This arm carries the right drive wheel of a folding golf trolley. By hand and without tools, it must swing 60° forward from upright, lock firmly at both ends and have no rattle.

Distances x are from the trolley's centre plane. The arm turns on a fixed steel tube, 25 mm in diameter. A 5 mm pin passes through the tube fore and aft at x = 167.5 and stands out 5 mm on each side. A circlip on the tube has its inner face at x = 228.5.

Upright, the wheel's fixed 17 mm axle lies 120 mm above the tube and 4 mm behind it. It starts at x = 209 and has a 6 mm cross hole at 228. A 5.5 mm cable bends out of its rear side and runs backward at 240. A clip holds the cable to the arm's outer face, with an M4 screw 16 mm behind the tube's axis and 19.5 mm above it. The motor begins at 257. The body's side is at 206 and its underside 21 mm above the tube's axis.

Kerbs put 450 N on the tyre at x = 295. Wet grass, 3,000 a year.

The tyre stands well outboard, so a kerb twists the arm: 450 N × 79 mm to its middle is 36 N·m. A die casting in A380 can put ribs where that twist runs, and 3,000 a year justifies the die. The arm is 16 mm deep with a 6.5 mm outer floor. Zigzag ribs, 5 mm wide, join its front and rear walls.

A ring reaches inward under the body and takes a slit plastic bush, 50 mm long. The ring is slit too, with a lug for a cam lever that closes it on the tube and stops the rattle.

Teeth on the ring's end form notches for the tube's pin. Pulling the arm 4.5 mm outward to the circlip lifts the 4 mm teeth past the pin. The 8.5 mm teeth still meet it and end the swing.

The axle sits in a ribbed boss that ends at x = 255, 2 mm short of the motor. It is cross-pinned, and a slot lets the cable out. Only bores and holes are machined.

The part in CadQuery (millimetres):

```python
"""Right wheel arm, drawn upright, as when folded.

Here x runs backward and y up from the tube's axis, and z outward from the arm's inner face, 208 mm from the trolley's centre plane.
"""

import math
import cadquery as cq

TYRE_R = 145
AXLE_Z, WHEEL_X = TYRE_R, 259
BEARING_D = 17
JOURNAL_D = BEARING_D + 0.01
CAST_STOCK = 0.5
AXLE_PIN_Z = -31
CABLE_EXIT = -23
CROSS_D = 25
CROSS_Y = -4
CROSS_Z = 25
LEG_X = 208
LEG_T = 16
LEG_FLOOR = 6.5
LEG_SWING = 60
LEG_AXLE = (-CROSS_Y, AXLE_Z - CROSS_Z)
LEG_ELBOW, LEG_RIB, LEG_POCKET_R = (60, 68, 45), 5, 2.5
RING_R, RING_L, DOG_BORE, SLIT = 17.5, 38, CROSS_D + 0.6, 4
BUSH_D = 28
BUSH_L = 50
STOP_PIN_D, CATCH_L, DOG_L = 5, 4, 8.5
CLIP_SCREW = (16, 19.5)
LUG_X = -32
LUG_Z = (-36, -6)
LUG_TOP = 11
LUG_LOW = -11
CLAMP_X, CLAMP_Z = -24, sum(LUG_Z) / 2
BOSS_R, BOSS_RIB_R, BOSS_END = 14.5, 18, 47
X, Y, Z = cq.Vector(1, 0, 0), cq.Vector(0, 1, 0), cq.Vector(0, 0, 1)


def slope(height, degrees):
    return abs(height) * math.tan(math.radians(degrees))


def polar(radius, degrees, corner=0):
    return radius * math.cos(math.radians(degrees)), radius * math.sin(math.radians(degrees)), corner


def oblong(x0, x1, y0, y1, corner=0):
    return [(x0, y0, corner), (x1, y0, corner), (x1, y1, corner), (x0, y1, corner)]


def outline(corners, height=0.0, inset=0.0):
    """A wire through corners (x, y, radius), drawn in by inset."""
    corners = [(*c, 0)[:3] for c in corners]
    if sum(a[0] * b[1] - b[0] * a[1] for a, b in zip(corners, corners[1:] + corners[:1])) < 0:
        corners.reverse()
    points, bends = [cq.Vector(c[0], c[1], height) for c in corners], []
    for k, point in enumerate(points):
        a, b = (point - points[k - 1]).normalized(), (points[(k + 1) % len(points)] - point).normalized()
        turn = math.atan2(a.cross(b).z, a.dot(b))
        tip = point + Z.cross(a + b) * (inset / (1 + a.dot(b)))
        radius = corners[k][2] and max(corners[k][2] - inset * math.copysign(1, turn), 0.4)
        reach = radius * math.tan(abs(turn) / 2)
        middle = tip + (b - a).normalized() * (radius * (1 / math.cos(turn / 2) - 1))
        bends.append((tip - a * reach, middle, tip + b * reach))
    edges = []
    for k, (start, middle, end) in enumerate(bends):
        if (start - bends[k - 1][2]).Length > 1e-6:
            edges.append(cq.Edge.makeLine(bends[k - 1][2], start))
        if (end - start).Length > 1e-6:
            edges.append(cq.Edge.makeThreePointArc(start, middle, end))
    return cq.Wire.assembleEdges(edges)


def taper(corners, *levels):
    """A drafted extrusion of one outline through levels (height, inset)."""
    return cq.Solid.makeLoft([outline(corners, height, inset) for height, inset in levels], True)


def post(spot, z0, z1, d0, d1):
    """A drafted boss or cored hole along z, d0 across at z0 and d1 at z1."""
    (z0, d0), (z1, d1) = sorted([(z0, d0), (z1, d1)])
    return cq.Solid.makeCone(d0 / 2, d1 / 2, z1 - z0, cq.Vector(*spot, z0), Z)


def drill(body, holes):
    """Holes (mouth, direction, diameter, depth)."""
    for mouth, along, d, depth in holes:
        body = body.cut(cq.Solid.makeCylinder(d / 2, depth, cq.Vector(mouth), along))
    return body


def drill_point(body, hole):
    mouth, along, d, depth = hole
    return body.cut(cq.Solid.makeCone(d / 2, 0, 0.3 * d, cq.Vector(mouth) + along * depth, along))


def through(centre, along, d, span):
    return cq.Vector(centre) - along * (span / 2), along, d, span


LEG_SLIT = [(LUG_X - 30, -SLIT / 2 - 1.3), (-9, 0.5 - SLIT / 2), (-9, SLIT / 2 - 0.5), (LUG_X - 30, SLIT / 2 + 1.3)]
BUSH_FLOOR = LEG_T - BUSH_L
LEG_WAISTS = [((0, 0), BUSH_FLOOR, DOG_BORE), (LEG_AXLE, BOSS_END / 2, BEARING_D - CAST_STOCK - 1.5)]  # where the cores of the two bores meet


def leg_tooth(start, span, length):
    """A sector on the ring's end, between two notches for the stop pin."""
    flank = STOP_PIN_D / 2 + 0.1
    tooth = cq.Workplane(obj=post((0, 0), -RING_L - length, -RING_L, 2 * RING_R - 1.6, 2 * RING_R - 1.2))
    sector = [(0, 0), polar(30, start), polar(40, start + span / 2), polar(30, start + span)]
    return tooth.intersect(taper(sector, (-RING_L - length, flank + slope(length, 1)), (-RING_L, flank)))


def leg_casting():
    ax, ay = LEG_AXLE
    dog, catch = leg_tooth(0, 180 - LEG_SWING, DOG_L), leg_tooth(-LEG_SWING, LEG_SWING, CATCH_L)
    nose, head = RING_R + 0.8, BOSS_R + 1
    arm = [(-nose, -nose, nose), (12.4, -nose, nose), LEG_ELBOW, (ax + 8, ay + head, head), (ax - head, ay + head, head), (ax - head, ay - 6, head), (11, 84, 22), (11, 38, 18), (-nose, 10, nose)]
    # The wheel stands outboard and twists the arm, so its ribs run zigzag between the front and the rear wall
    front, rear = [(-7.5, 16), (13.5, 37), (13.5, 84), (-5.5, 110)], [(26, 12), (47, 49.5), (50, 66, 4), (46.5, 82.5), (27, 110)]
    round_ring, round_boss = [(17.5, -3.5, 5.5), (10, 14.5, 9)], [(16.5, 125, 4.5), (10, 110, 8)]
    pockets = [[*front[:2], rear[0], *round_ring], [front[1], *rear[:3]], [*front[1:3], rear[2]], [front[2], *rear[2:]], [rear[4], *round_boss, front[3], front[2]]]

    leg = cq.Workplane(obj=taper(arm, (0, 0), (LEG_T, slope(LEG_T, 1.5))))
    leg = leg.union(post((0, 0), -RING_L, 0, 2 * RING_R - 1.2, 2 * RING_R))
    lug = [(LUG_X, LUG_LOW, 5), (-10, LUG_LOW, 0), (-10, LUG_TOP, 0), (LUG_X, LUG_TOP, 3)]
    leg = leg.union(taper(lug, (LUG_Z[0], 0.5), (0, 0)))
    # Folded and open, the stop pin lies in the notches between dogs and catches. Pulled outward, the catches pass it; the dogs end the swing.
    for tooth in (dog, catch):
        leg = leg.union(tooth).union(tooth.rotate((0, 0, 0), (0, 0, 1), 180))
    leg = leg.union(post(LEG_AXLE, LEG_T, BOSS_END, 2 * BOSS_R, 2 * BOSS_R - 1.2))
    rib = cq.Workplane(obj=taper(oblong(BOSS_R - 4, BOSS_RIB_R, -2.5, 2.5, 1.8), (0, 0), (BOSS_END, 0.7)))
    for k in range(6):
        leg = leg.union(rib.rotate((0, 0, 0), (0, 0, 1), 30 + 60 * k).translate((ax, ay, 0)))

    for pocket in pockets:
        corners = [(*corner, LEG_POCKET_R + LEG_RIB / 2)[:3] for corner in pocket]
        leg = leg.cut(taper(corners, (0, LEG_RIB / 2), (LEG_T - LEG_FLOOR, LEG_RIB / 2 + 0.4)))
    for (spot, middle, waist), ends in zip(LEG_WAISTS, ((-RING_L - DOG_L, LEG_T), (0, BOSS_END))):
        for end in ends:
            leg = leg.cut(post(spot, middle, end, waist, waist + 2 * slope(end - middle, 1)))
    for spot, bore, end, inward in (((0, 0), BUSH_D, LEG_T, -2), (LEG_AXLE, BEARING_D, 0, 1.5), (LEG_AXLE, BEARING_D, BOSS_END, -1.5)):  # lead-in
        leg = leg.cut(post(spot, end, end + inward, bore + 1.6, bore + 1.6 - 2 * abs(inward)))
    cable_slot = oblong(ax + 4, ax + 24, ay - 3.6, ay + 3.6)
    leg = leg.cut(taper(cable_slot, (WHEEL_X + CABLE_EXIT - LEG_X, 0), (BOSS_END, -0.7)))
    return leg.cut(cq.Workplane("XY").polyline(LEG_SLIT).close().extrude(50, both=True))


LEG_BORES = [((0, 0, LEG_T), -Z, BUSH_D, BUSH_L), ((*LEG_AXLE, BOSS_END), -Z, JOURNAL_D + 0.03, BOSS_END)]
LEG_HOLES = [((CLAMP_X, LUG_TOP, CLAMP_Z), -Y, 6.6, LUG_TOP), ((CLAMP_X, LUG_LOW, CLAMP_Z), Y, 6, -LUG_LOW),
             through((*LEG_AXLE, WHEEL_X + AXLE_PIN_Z - LEG_X), X, 6, 2 * BOSS_R), ((*CLIP_SCREW, LEG_T), -Z, 4, LEG_FLOOR)]


def make_right_wheel_arm():
    leg = drill(leg_casting(), LEG_BORES + LEG_HOLES)
    return drill_point(leg, LEG_BORES[0])


result = make_right_wheel_arm()
```
